At each end of a rack power unit, a support ties a cord tray to the case's front; this is the one at the cord's end, 20,000 a year. From the middle of the case's underside, the front lies at y = 54 with M3 threads at x = 217, z = 9 and 30.5. The tray's upper face is at z = 1.5, with countersunk M3 screws coming up at x = 215, y = 66 and 125; its far edge is turned up at y = 132.5 and back to y = 128, 7.5 mm above the datum. Rails stand at x = 225, and the cord's bushing reaches x = 208.5; the mirrored part must clear a control film that ends at 211. A hand puts 50 N on this end at y = 131, and the tray is earthed through it.

A 50 N load 77 mm from the case makes 3.85 N·m, which the two front screws take as a couple: 3,850 / 21.5 = 179 N in the upper one. A triangular side plate carries that best, so the part is a 1.2 mm DC01 plate with two folded tabs, stamped, formed and powder coated. Coated all over, it would not reliably earth the tray, for the front screws' heads would sit on paint. So the coat is masked, 8 mm across, round both front holes on the face under the heads, which are 5.6 mm across. The ring of bare steel that shows round each head, about 1.2 mm wide, can do without paint indoors. The nuts are clinched in before coating, metal to metal, and their threads are masked. The tray's designer is asked to keep its countersinks bare too, 6.3 mm across, for the screws' heads bear there.

The plate stands at x = 223.5, inside the rail. It reaches z = 36 near the case and slopes to z = 5.5 at its end, which passes under the tray's turned-back edge. The front tab is 11.5 mm wide and stops at x = 212, clear of the bushing and, on the mirrored part, of the film by 1 mm. Its holes are 3.6 mm, for some adjustment.

The foot is wider, 18.5 mm, because it carries two clinched M3 nuts, so the tray can be screwed on from below. The tabs stop short of the corner where their bends would meet.

The part in OpenSCAD (millimetres):

```openscad
// Right gusset.

$fn = 96;

DEPTH = 108;
T = 1.2;  // sheet thickness
R = 1.2;  // inside radius
BEND = T + R;
RELIEF = 0.6;
FRONT_Y = DEPTH / 2;
CLINCH = 4.2;  // hole of the M3 self-clinching nuts
TRAY_X = 223.5;
TRAY_Y = [FRONT_Y + 1, FRONT_Y + 80];
TRAY_T = 1.5;  // bears a hand at mid-span
GUSSET_FOOT = 18.5;
GUSSET_TAB = 11.5;
GUSSET_END = TRAY_Y[1] - 3;
GUSSET_SLOPE = [[GUSSET_END, 5.5], [64, 36]];
GUSSET_X = 217;
GUSSET_Z = [9, 30.5];
FOOT_X = 215;
FOOT_Y = [66, 125];
M3_HOLE = 3.6;
eps = 0.01;

// Points of the bend at radius r, from angle a to angle b.
function bend_arc(r, a, b, steps = $fn / 4) = [
    for (i = [0 : steps])
        let (angle = a + (b - a) * i / steps)
        [-BEND + r * cos(angle), BEND + r * sin(angle)]
];

// Bent sheet from the flat side to a flange of the given width, whose outer face lies at base.
module fold(base, width, length) {
    translate([TRAY_X, base, 0])
        linear_extrude(length)
            polygon([
                [0, BEND + RELIEF],
                each bend_arc(BEND, 0, -90),
                [-width, 0],
                [-width, T],
                each bend_arc(R, -90, 0),
                [-T, BEND + RELIEF]
            ]);
}

top = GUSSET_SLOPE[1][1];
// the corner of the flat side
y = FRONT_Y + BEND;
z = TRAY_T + BEND;

module side() {
    translate([TRAY_X - T, 0, 0])
        rotate([90, 0, 90])
            linear_extrude(T)
                polygon([[y, z], [GUSSET_END, z], each GUSSET_SLOPE, [y, top]]);
}

module foot() {
    translate([0, GUSSET_END, 0])
        rotate([90, 0, 0])
            fold(TRAY_T, GUSSET_FOOT, GUSSET_END - y - T);
}

module tab() {
    translate([0, 0, z + T])
        fold(FRONT_Y, GUSSET_TAB, top - z - T);
}

// The nuts are clinched in before the powder coat, with their threads masked: the tray is earthed through them.
module nut_holes() {
    for (v = FOOT_Y)
        translate([FOOT_X, v, TRAY_T - eps])
            cylinder(d = CLINCH, h = T + 2 * eps);
}

// The coat is masked 8 mm across round each of these, on the face under the screw's head, for the same reason.
module screw_holes() {
    for (v = GUSSET_Z)
        translate([GUSSET_X, FRONT_Y - eps, v])
            rotate([-90, 0, 0])
                cylinder(d = M3_HOLE, h = T + 2 * eps);
}

difference() {
    union() {
        side();
        foot();
        tab();
    }
    nut_holes();
    screw_holes();
}
```
